- Two upright cheeks carry a tilting camera at the front of a small drone. This part ties them together below the camera and sets their distance.
- Distance between the cheeks' inner faces: 25 mm.
- Each cheek is 5 mm thick and has a 2.7 mm hole for an M2.5 x 10 screw, put in from outside. The two holes share one axis.
- Taking the camera's pivot line as datum, that axis lies 7 mm below and 0.5 mm behind it.
- The camera's flat underside is 2.4 mm below the pivot line when level. The camera tilts nose-up by as much as 40° and mustn't touch the part.
- Load: the screws' clamping and knocks from landings; flight adds about 1 N.
- Outdoor use. 1,500 are needed a year.

Length and screws are given, so the diameter is the real choice. At 40° of tilt the camera's underside comes within 2.6 mm of the bar's axis. A 4 mm bar clears it by 0.6 mm; one of 5.5 mm would touch.

The bar is turned from 6061-T6 and anodised. The load is small, and this grade is strong enough and cuts cleanly. It is 25 mm long, and its square ends bear on the cheeks, so the screws pull against metal and the spacing can't drift.

A 2.05 mm hole runs right through, which is also the tapping drill for M2.5. Each end is tapped 7 mm deep. The screw uses 5 mm of that after passing the cheek, so it can't bottom before it clamps. The wall outside the thread is 0.75 mm. Both ends have a 0.2 mm chamfer.

The model, in FreeCAD:

```python
"""Nose bar, drawn standing on one end: its axis is z, and z = 0 is that end's face. On the drone it lies level, from cheek to cheek."""

import FreeCAD as App
import Part
from FreeCAD import Vector

POST_EDGE = 0.2
CHEEK_X = 12.5
BAR_D = 4
BAR_THREAD = 7
d = BAR_D
length = 2 * CHEEK_X
thread = 2.5
depth = BAR_THREAD
core = 2.05

post = Part.makeCylinder(d / 2, length)
post = post.makeChamfer(POST_EDGE, [e for e in post.Edges if isinstance(e.Curve, Part.Circle)])
post = post.cut(Part.makeCylinder(core / 2, length))
for z in (0, length - depth):
    post = post.cut(Part.makeCylinder(thread / 2, depth, Vector(0, 0, z)))

result = post.removeSplitter()
Part.show(result)
```
